In a hand-turned mains isolator, one shaft turns three cams together through 90°.

Datum: the inner face of the housing's wall, z = 0, outward positive; mm.

- Cams: centred at z = -19.4, -31.4 and -43.4, each with a 5.12 square bore.
- Inner end: a bearing plate's floor lies at z = -49.75.
- Outer end: a plastic driver is moulded straight onto the shaft from z = -13.4 outward. It must never slip off or turn on it. A screw hole reaches down into the driver to z = 9.5, and solid plastic must remain below that hole.
- Torque: 2 N m, in the worst case all taken by one cam.
- Dry inside, with some dew. 10,000 a year.

Square bores ask for a square shaft, and drawn bar has that section already. I saw it from 5 mm stainless 303, which stands dew without plating and drills freely. Tumbling takes the burrs off.

The bar is 57.1 long, from z = -49.4 to 7.7. That leaves 0.35 before the bearing plate's floor and 1.8 of solid plastic under the screw hole.

The square's flats carry the torque into the driver. A 2 mm cross hole at z = -8.7 fills with plastic and keys the driver lengthwise.

Between driver and cams the full square carries the load: 2,000 / (0.208 x 5³) = 77 MPa in shear, which this steel bears. The hole lies inside the moulding, where the plastic grips the shaft all round.

The model, in CadQuery:

```python
"""Switch shaft."""

import cadquery as cq

PLAY = 0.2
SWITCH_PANEL = 6.2
SHAFT = 5
SHAFT_TOP = 1.5
SHAFT_KEY = 2  # the cross hole that keys the plastic driver
STAGE_PITCH = 12
STAGE_FLOOR = 1.8
DETENT_DEPTH = 12.5
DETENT_CEILING = 6.5
STAR_T = 4
STAR_Z = -DETENT_CEILING - PLAY - STAR_T / 2
STAGE_TOPS = [-DETENT_DEPTH - k * STAGE_PITCH for k in range(3)]
END_PLATE_TOP = STAGE_TOPS[-1] - STAGE_PITCH

SHAFT_SPAN = (END_PLATE_TOP - STAGE_FLOOR / 2, SWITCH_PANEL + SHAFT_TOP)

low, high = SHAFT_SPAN
shaft = (
    cq.Workplane("XY")
    .workplane(offset=low)
    .rect(SHAFT, SHAFT)
    .extrude(high - low)
)
key_hole = (
    cq.Workplane("XZ", origin=(0, 0, STAR_Z))
    .circle(SHAFT_KEY / 2)
    .extrude(SHAFT, both=True)
)

result = shaft.cut(key_hole)
```
